- Plug shell that brings 48 V, 15 A to a motor's round circuit board and takes it on to the next.
- Datum: centre of the board's top; x towards the notch in its housing, 11 wide.
- Plus sockets for 1.5 mm pins: (23.2, 8.2) and (21.6, 11.8). Return sockets for 2 mm pins: (23.1, −8.4) and (21.4, −12.1).
- Leads are 2 mm thick, their middles 2.9 above the board. With pins already crimped on, they arrive through a 7.5 mm hole at the centre. On three boards in four, the pair at the sockets near x 23 runs out by the notch instead.
- Two more leads, 2.2 and 1.8 thick, pass along the x axis. All must be held against pull.
- Bus and brake plugs, under 1.8 high, lie near x 17 and must not work loose.
- Posts with M2 threads, 3 high, stand at (12.5, ±21.7).
- Room: 56.5 in diameter, 5.2 high.
- 80 a year.

A finished four-pole plug would not pass the 7.5 mm hole. The pins therefore come through singly and are pushed into this shell afterwards. It has small slots and shrouds from below, and eighty a year don't pay for a mould, so it is printed in PA12, which also insulates.

The shell lies from 1.8 to 4.9 mm above the board. That covers the bus and brake plugs and keeps them in, with 0.3 mm left under the lid. Each lead from the centre lies in a slot 1.7 mm wide, under a 0.9 mm roof. A 3.6 mm slot takes the two passing leads side by side, 2.2 + 1.8 mm. Slots as wide as the leads, 2 and 4 mm, wouldn't squeeze them at all, and so wouldn't hold them against pull. These pinch by 0.3 and 0.4 mm, and still by 0.1 and 0.2 mm if the print comes out 0.2 mm wide.

The shrouds differ with the pins, so plus and return can't be swapped. Two countersunk M2 screws hold its ears to the posts, and an 11 mm mouth towards the notch is open for the leads. If the corners at the sockets near x 23 were open too, nothing would grip the pair that leaves there. So each of these leads has a slot 1.7 mm wide under the same roof, at 45° from its socket into the mouth. The mouth is so near that both walls press on the lead for only 1.8 mm, against 4.4 mm or more in the other slots. At the rim the mouth widens to 13 mm: the outer walls of these slots would otherwise run out to slivers under 0.3 mm, and now end at least 0.9 mm thick.

The part in CadQuery (millimetres):

```python
"""Chain plug 56."""

import math
import cadquery as cq

CLEAR = {2: 2.4, 2.5: 2.9, 3: 3.4, 4: 4.5, 5: 5.5, 6: 6.6, 8: 9}
SUNK_HEAD = 2.24  # of the thread's diameter

BOARD_D = 56
NOTCH_W = 11
PLUG_LOW = 1.8
PLUG_ROOF = 4
PLUG_TOP = 4.9
POST_H = 3
PLUG_REACH, CLAMP_L, CLAMP_W = 12.5, 5, 3.6  # the shell from the board's rim inward, and its slot for the two leads that pass the board, 0.4 under their sum
LEAD_PINCH = 0.3  # a slot for one lead is so much narrower than the lead
PIN_SIZES = dict(plus=1.5, minus=2)
SOCKET_INSET = 3.4
SOCKET_ARCS = dict(near=(8.4, -8.6), far=(12.3, -12.7))
LEADS = dict(plus=2, minus=2)


def polar(r, angle):
    return r * math.cos(angle), r * math.sin(angle)


def belt(a, b, r, height):
    """A block with round ends of radius r about the points a and b."""
    middle = ((a[0] + b[0]) / 2, (a[1] + b[1]) / 2, 0)
    plane = cq.Plane(origin=middle, xDir=(b[0] - a[0], b[1] - a[1], 0), normal=(0, 0, 1))
    return cq.Workplane(plane).slot2D(math.dist(a, b) + 2 * r, 2 * r).extrude(height)


def pad(x0, x1, y0, y1, height):
    return cq.Workplane("XY").box(x1 - x0, y1 - y0, height, centered=False).translate((x0, y0, 0))


def drive_plugs(end):
    """Where plus and minus are plugged on a drive board; its near and far sockets are joined, so that either pair can be the feed."""
    r = BOARD_D / 2 - SOCKET_INSET
    return [polar(r, arc / r) for arc in SOCKET_ARCS[end]]


r, inner = BOARD_D / 2 - 0.05, BOARD_D / 2 - PLUG_REACH
posts = [polar(BOARD_D / 2 - 3, math.radians(angle)) for angle in (60, -60)]
post_x, post_y = posts[0]
half = [(inner, post_y - 8), (post_x - 3.5, post_y - 2.7), (post_x - 3.5, r), (r + 1, r)]
near, far = drive_plugs("near"), drive_plugs("far")

shell = (
    cq.Workplane("XY", origin=(0, 0, PLUG_LOW))
    .polyline([(x, -y) for x, y in half] + half[::-1])
    .close()
    .extrude(PLUG_TOP - PLUG_LOW)
    .intersect(cq.Workplane("XY").circle(r).extrude(PLUG_TOP))
)

for way, name, a, b in zip((1, -1), ("plus", "minus"), near, far):
    shell = shell.cut(pad(0, r, *sorted((way * (post_y - 2.7), way * r)), POST_H))
    shell = shell.cut(belt(a, b, PIN_SIZES[name] / 2 + 0.75, PLUG_ROOF))  # shroud of two sockets
    grip = (LEADS[name] - LEAD_PINCH) / 2
    for x, y in (a, b):
        shell = shell.cut(pad(0, x, y - grip, y + grip, PLUG_ROOF))
    shell = shell.cut(belt(a, (a[0] + 4, a[1] - 4 * way), grip, PLUG_ROOF))  # from the near socket into the mouth

shell = (
    shell
    .cut(pad(0, r, -CLAMP_W / 2, CLAMP_W / 2, PLUG_ROOF))
    .cut(pad(inner + CLAMP_L, r + 1, -NOTCH_W / 2, NOTCH_W / 2, PLUG_TOP))  # mouth towards the notch
    .cut(pad(r - 3, r + 1, -NOTCH_W / 2 - 1, NOTCH_W / 2 + 1, PLUG_TOP))  # wider at the rim, so that no slivers stand outside the slots
    .copyWorkplane(cq.Workplane("XY", origin=(0, 0, PLUG_TOP)))
    .pushPoints(posts)
    .cskHole(CLEAR[2], SUNK_HEAD * 2, 90)
)

result = shell
```
